Inside a picking robot, leads must be held clear of the plates that they run along. Usually there are three leads of 3 mm side by side, which fill a 6.5 mm circle; its centre has to lie 12 mm above the plate. One place takes two leads of 3 mm and two of 2 mm. Three of the places hold a cable socket instead. It has a neck 6.4 mm across and 8.2 mm long, between a shoulder and a rib that are both 7.5 mm across, and these three sit only 11 mm apart. The plates are 2 to 4 mm thick with a 3.4 mm hole under each place, reached from the other side. Leads are fitted and changed by hand, without unplugging their ends. Forces are those of a cable tugged in service. Damp air is possible. Ten go into each robot, 200 a year.

Leads that stay plugged in have to enter from the side, so the clip is an open ring on a foot. It needs some spring, and 200 a year don't pay for a mould: I have it sintered from PA12 powder.

The ring's bore is 6.5 mm with a 1.6 mm wall, centred 12 mm up. Its mouth is 2.6 mm wide. A 3 mm rubber lead squeezes through, one at a time, and doesn't fall out again. A 2 mm lead would, so that pair is laid in first, and the two thicker leads shut it in. The ring is 9.7 mm across, so neighbours at 11 mm pitch keep 1.3 mm between them.

The clip is 8 mm long, which fits between the socket's shoulder and rib with 0.2 mm of play. The neck is too thick for the mouth: the socket's lead goes in there, and the socket is then pushed in endwise until the ring has sprung over the rib, which is 1 mm wider than the bore. The same clip therefore serves both uses.

The foot is 8 mm square with a 2.3 mm pilot hole from below, for a 2.9 mm tapping screw through the plate. No insert or nut is needed.

The part in CadQuery (millimetres):

```python
"""Loom clip. Grips a bundle of cables, which are pressed in one by one, or the boot of a socket."""

import cadquery as cq

TAPPING_PILOT = {1.6: 1.2, 2.2: 1.7, 2.9: 2.3}
CLIP_H, CLIP_W, CLIP_WALL, CLIP_MOUTH, LOOM_D = 12, 8, 1.6, 2.6, 6.5  # the loom runs this high above a plate

stem = cq.Workplane("XZ").center(0, CLIP_H / 2).rect(CLIP_W, CLIP_H).extrude(CLIP_W / 2, both=True)
ring = cq.Workplane("XZ").center(0, CLIP_H).circle(LOOM_D / 2 + CLIP_WALL).extrude(CLIP_W / 2, both=True)
loom = cq.Workplane("XZ").center(0, CLIP_H).circle(LOOM_D / 2).extrude(CLIP_W, both=True)
mouth = (
    cq.Workplane("XZ")
    .center(0, CLIP_H + LOOM_D / 2)
    .rect(CLIP_MOUTH, LOOM_D)
    .extrude(CLIP_W, both=True)
)
pilot = cq.Workplane("XY").circle(TAPPING_PILOT[2.9] / 2).extrude(CLIP_H)

result = stem.union(ring).cut(loom).cut(mouth).cut(pilot)
```
